Background: a grapple's jaw carries rubble on ribs and lets the fines drop between them. Its side plates and a deeper middle rib take the blade's force. Design the light ribs.

- Datum: the jaw's pivot, x outward, z up, jaw open.
- Upper end: joined to an upright bar whose front is at x = 187 and whose top is at z = 87.
- The jaw's back follows a 205 mm radius about (340, -107), then runs straight to the edge at (565, -446).
- Lower end: butts on a 20 mm thick lip that ends 180 mm up from the edge.
- Two cross bars, 55 x 15 mm, are let into the back at 73 and 13 degrees round that radius. Their inner faces lie at 188 mm.
- Rib pitch 91 mm; pieces of 70 mm must pass.
- Load: 1.1 kN spread along the rib, plus knocks and scouring.
- 1,440 a year.

The pitch leaves 91 mm for a rib and its gap, so a 10 mm plate keeps 81 mm open between light ribs. Beside the middle rib, which is 15 mm thick, 91 - 5 - 7.5 = 78.5 mm stays open, still enough for pieces of 70 mm. Strength has to come from depth. The rib is 45 mm deep at its root and round the bend, and narrows to 20 mm where it meets the lip, so the faces run on flush and rubble finds no step.

The notches for the cross bars are the weak places, with 28 mm of depth left. Taken as a beam of 500 mm, the load bends it with 1,100 x 500 / 8 = 69,000 Nmm, and 10 x 28² / 6 = 1,307 mm3 gives 53 MPa. The rest is reserve for knocks.

Wear steel of 450 HB resists the scouring. The curve and both notches come from one laser cut, and the notches are 0.4 mm wider than the bars, so they also locate each rib in its own plane for welding. The bars are plain and let the ribs slide sideways, so spacers must hold the pitch until the ribs are tacked. The ribs are preheated first.

CAD program (build123d, mm):

```python
"""Rib, drawn flat: the origin is the jaw's pivot, X runs outward, Y is the brief's z (up), and Z is the plate's thickness."""

from math import acos, asin, atan2, cos, degrees, dist, radians, sin
from build123d import *

def polar(radius, angle, centre=(0, 0)):
    return (centre[0] + radius * cos(radians(angle)), centre[1] + radius * sin(radians(angle)))


def bearing_of(a, b):
    return degrees(atan2(b[1] - a[1], b[0] - a[0]))


PIVOT_X, PIVOT_Z = 300, 446         # jaw pivots
OPENING = 1730
EDGE = (OPENING / 2 - PIVOT_X, -PIVOT_Z)        # cutting edge, from the pivot
SLIP = 0.4                          # play of a cut hole or notch on what is welded into it
TUBE = (122, 21)
TUBE_D = 100
KNEE = (340, -107)
KNEE_R = 205
LEAN = bearing_of(KNEE, EDGE) + degrees(acos(KNEE_R / dist(KNEE, EDGE)))    # of the jaw's back
RIB_T = 10
RIB_DEEP = 45
ROOT_X = TUBE[0] + TUBE_D / 2
ROOT_T = 15
ROOT_TOP = 87
BAR_W, BAR_T, BAR_R, BAR_ANGLES = 55, 15, 188, (73, 13)
LIP_T = 20
LIP_TO = 180


def wrap(*stations):
    """The outline that runs anticlockwise through points (x, y) and round circles (x, y, r); a negative r is hollow."""
    rings = [(*station, 0)[:3] for station in stations]
    ways = [bearing_of(a, b) - 90 - degrees(asin((b[2] - a[2]) / dist(a[:2], b[:2]))) for a, b in zip(rings, rings[1:] + rings[:1])]
    with BuildSketch() as sketch:
        with BuildLine():
            for a, b, before, after in zip(rings, rings[1:] + rings[:1], ways[-1:] + ways, ways):
                if a[2]:
                    middle = before + (after - before) % 360 / 2 - (180 if a[2] < 0 else 0)
                    ThreePointArc(polar(a[2], before, a), polar(a[2], middle, a), polar(a[2], after, a))
                Line(polar(a[2], after, a), polar(b[2], after, b))
        make_face()
    return sketch.sketch


def back(up, out=0):
    """A point on the jaw's straight back, so far up from the edge and so far outside."""
    return polar(out, LEAN, polar(up, LEAN + 90, EDGE))


def rib(thickness, *inner_edge, on_tube=False):
    """A slat from the root bar round the knee to the lip, notched for the cross bars."""
    with BuildPart() as slat:
        with BuildSketch():
            add(wrap(*inner_edge, back(LIP_TO, -LIP_T), back(LIP_TO), (*KNEE, KNEE_R), (ROOT_X + ROOT_T, ROOT_TOP)))
            if on_tube:
                with Locations(TUBE):
                    Circle(TUBE_D / 2, mode=Mode.SUBTRACT)
            with Locations(*[Location(polar(BAR_R, angle, KNEE), angle) for angle in BAR_ANGLES]):
                Rectangle(2 * BAR_T, BAR_W + SLIP, align=(Align.MIN, Align.CENTER), mode=Mode.SUBTRACT)
        extrude(amount=thickness)
    return slat.part


result = rib(RIB_T, (ROOT_X + ROOT_T, ROOT_TOP - RIB_DEEP), (*KNEE, RIB_DEEP - KNEE_R))
```
